- Turns two rows of 3 mm balls from the loaded raceway into the return hole, at one end of a moving table on a rail.
- Datum: the face against the end of the rows, centreline, ball plane.
- Raceways at y ±15, return holes at y ±19.5.
- Rail: 29 mm wide, top at z 3, passing through without touching. The body under it comes up to z -4 on both sides.
- Table pocket: 44 mm wide, roof at z 5.3, upright corners rounded 1.6 mm and the roof's edges 0.5 mm, with a keyway 4 mm wide and 1.5 mm deeper in the roof, straight-sided from 1 to 4 mm off the datum.
- The inside of each turn is a separate half-round guide at y ±17.25, radius 1.75 mm, z -2.2 to 4, with a 1.25 mm peg at z 3 that must hold in this part.
- A steel scraper lies 8.5 mm from the datum, with two 2 mm screws at y ±19.7, z 1.3. A 1 mm rubber wiper is squeezed between.
- Greased, -10 to 60 °C. 6,000 a year.

The ball turns are curved channels that a cutter could only reach slowly, and at 6,000 a year a mould pays. Acetal slides well on steel and keeps its size in grease.

Both turns open on the inner face, so one core forms them without slides. They are 3.4 mm wide for the 3 mm balls. A small lip reaches into each rail raceway and lifts the balls out. Elsewhere the cover stays about 0.25 mm off the rail.

A key 3.96 mm wide centres the turns on the raceways. It is 0.9 mm high in a 1.5 mm keyway, and the 0.6 mm left over hides the stub of the gate. Each guide's peg presses into a 1.2 mm hole.

Two bosses, 0.85 mm high, carry the scraper and limit the wiper's squeeze to 15 %. Pockets in the back thin the heavy sections, and the outside has 0.6 degrees of draft.

The cover's corners and top edge at the datum face have the table pocket's radii, but start from the cover's own sides and top, 0.1 mm further in. At 60 °C the acetal grows about 0.09 mm a side more than the steel, so corners that followed the pocket's with no gap would bind and push the cover off its face.

CAD program (FreeCAD, mm):

```python
"""Ball cover."""

import math
import FreeCAD as App
import Part
from FreeCAD import Vector

LEAD_IN, EDGE = 0.3, 0.2
RAIL_W = 29
RAIL_TOP = 3
BALL_D = 3
ROW_Y = 15
ROW_START = 8.5
TURN_R = 2.25
TURN_D = 3.4
TURN_Y = ROW_Y + TURN_R
CHANNEL_TOP = 4
ROOT_R = 0.5
POCKET_W, POCKET_TOP, POCKET_R, POCKET_L = 44, 5.3, 1.6, 19.5  # for the ball covers
KEYWAY_W = 4
COVER_SCREW_Y, COVER_SCREW_Z = 19.7, 1.3
DRAFT = 0.6
COVER_L, COVER_R, COVER_GAP, RAIL_GAP, NOTCH_R = ROW_START, 1.5, 0.1, 0.25, 0.6
COVER_W, COVER_TOP, COVER_BOTTOM = POCKET_W - 2 * COVER_GAP, POCKET_TOP - COVER_GAP, -3
KEY_W, KEY_H, KEY_X, KEY_L = KEYWAY_W - 0.04, 0.9, 2.5, 3  # centres the turns on the raceways, and leaves room above for its gate's stub
BOSS_D, BOSS_H, PILOT_D, PILOT_DEPTH = 4, 0.85, 1.6, 4.2  # the bosses limit the wiper's squeeze
CORE_Y, CORE_Z, CORE_W, CORE_H, CORE_DEPTH = 16.7, 1, 1.4, 5.6, 2.8
SCOOP_D = BALL_D - 0.4  # lip that lifts the balls out of the rail's raceway
GUIDE_R, GUIDE_BOTTOM, GUIDE_TOP, GUIDE_GAP = 1.75, -2.2, 4, 0.03
PEG_D = 1.2
PEG_Z = 3
PEG_END = 3.4
STUB_NOTCH_W, STUB_NOTCH_L = 2, 1.2  # in the cover, over the stub of each return guide's gate
SIDES = (-1, 1)
X_DIR = Vector(1, 0, 0)


def pocket(stock=0):
    """The room for a ball cover, about its middle."""
    length, width, top = POCKET_L - 2 * stock, POCKET_W - 2 * stock, POCKET_TOP - stock
    room = Part.makeBox(length, width, 2 * top, Vector(-length / 2, -width / 2, -top))
    room = room.makeFillet(POCKET_R, [e for e in room.Edges if e.BoundBox.ZLength > top])
    return room.makeFillet(ROOT_R, [e for e in room.Edges if e.CenterOfMass.z > top - 1e-4])


def outline(x, pieces):
    """A wire at x, of lines (two points) and arcs (three points) given in Y and Z."""
    edges = []
    for piece in pieces:
        points = [Vector(x, y, z) for y, z in piece]
        curve = Part.Arc(*points) if len(points) == 3 else Part.LineSegment(*points)
        edges.append(curve.toShape())
    return Part.Wire(edges)


def straddle(x, width, bottom, top, corner, notch_w, notch_top, tooth_d, root):
    """An outline that straddles the rail, with a tooth in each raceway."""
    w, n, r = width / 2, notch_w / 2, tooth_d / 2
    h = math.sqrt(r ** 2 - (ROW_Y - n) ** 2)  # where the tooth meets the notch's side
    k = 1 - math.sqrt(0.5)
    right = [
        [(w - corner, top), (w - k * corner, top - k * corner), (w, top - corner)],
        [(w, top - corner), (w, bottom)],
        [(w, bottom), (n, bottom)],
        [(n, bottom), (n, -h)],
        [(n, -h), (ROW_Y - r, 0), (n, h)],
        [(n, h), (n, notch_top - root)],
        [(n, notch_top - root), (n - k * root, notch_top - k * root), (n - root, notch_top)],
    ]
    left = [[(-y, z) for y, z in reversed(piece)] for piece in reversed(right)]
    notch_line = [(n - root, notch_top), (root - n, notch_top)]
    top_line = [(corner - w, top), (w - corner, top)]
    return outline(x, right + [notch_line] + left + [top_line])


def cover_section(x):
    """The ball cover's outline at x from its face, with the draft taken off."""
    less = x * math.tan(math.radians(DRAFT))
    return straddle(x, COVER_W - 2 * less, COVER_BOTTOM + less, COVER_TOP - less, COVER_R - less,
                    RAIL_W + 2 * (RAIL_GAP + less), RAIL_TOP + RAIL_GAP + less, SCOOP_D - 2 * less, NOTCH_R + less)


def core_section(x, y, less=0):
    """The outline of a core at x, an upright slot about y."""
    r, h = CORE_W / 2 - less, (CORE_H - CORE_W) / 2
    low, high = CORE_Z - h, CORE_Z + h
    return outline(x, [
        [(y + r, low), (y + r, high)],
        [(y + r, high), (y, high + r), (y - r, high)],
        [(y - r, high), (y - r, low)],
        [(y - r, low), (y, low - r), (y + r, low)],
    ])


def ball_turn():
    """The room of one ball turn and of its return guide and peg, about Z."""
    guide = Part.makeCylinder(GUIDE_R + GUIDE_GAP, GUIDE_TOP - GUIDE_BOTTOM + 2 * GUIDE_GAP,
                              Vector(0, 0, GUIDE_BOTTOM - GUIDE_GAP))
    turn = Part.makeTorus(TURN_R, TURN_D / 2)
    peg = Part.makeCylinder(PEG_D / 2, PEG_END + EDGE, Vector(0, 0, PEG_Z), X_DIR)
    return guide.fuse(turn).fuse(peg)


back = COVER_L - BOSS_H
screws = [(s * COVER_SCREW_Y, COVER_SCREW_Z) for s in SIDES]

cover = Part.makeLoft([cover_section(x) for x in (0, back)], True, True)
# the face stays on the datum, and the roundings keep the sides' gap
cover = cover.common(pocket(COVER_GAP).translated(Vector(POCKET_L / 2 - COVER_GAP, 0, 0)))

key_top = POCKET_TOP + KEY_H
key = Part.makePolygon([Vector(KEY_X - KEY_L / 2, y, z) for y, z in (
    (-KEY_W / 2, CHANNEL_TOP),
    (KEY_W / 2, CHANNEL_TOP),
    (KEY_W / 2, key_top - LEAD_IN),
    (KEY_W / 2 - LEAD_IN, key_top),
    (-KEY_W / 2 + LEAD_IN, key_top),
    (-KEY_W / 2, key_top - LEAD_IN),
    (-KEY_W / 2, CHANNEL_TOP),
)])
cover = cover.fuse(Part.Face(key).extrude(Vector(KEY_L, 0, 0)))

core_less = CORE_DEPTH * math.tan(math.radians(DRAFT))
for s in SIDES:
    core = Part.makeLoft([core_section(back, s * CORE_Y),
                          core_section(back - CORE_DEPTH, s * CORE_Y, core_less)], True, True)
    cover = cover.cut(core)

for y, z in screws:
    cover = cover.fuse(Part.makeCylinder(BOSS_D / 2, BOSS_H, Vector(back, y, z), X_DIR))
for y, z in screws:
    cover = cover.cut(Part.makeCylinder(PILOT_D / 2, PILOT_DEPTH, Vector(COVER_L - PILOT_DEPTH, y, z), X_DIR))

for s in SIDES:
    cover = cover.cut(ball_turn().translated(Vector(0, s * TURN_Y, 0)))
for s in SIDES:
    cover = cover.cut(Part.makeBox(STUB_NOTCH_L, STUB_NOTCH_W, POCKET_TOP - GUIDE_TOP,
                                   Vector(0, s * TURN_Y - STUB_NOTCH_W / 2, GUIDE_TOP)))

result = cover.removeSplitter()
Part.show(result)
```
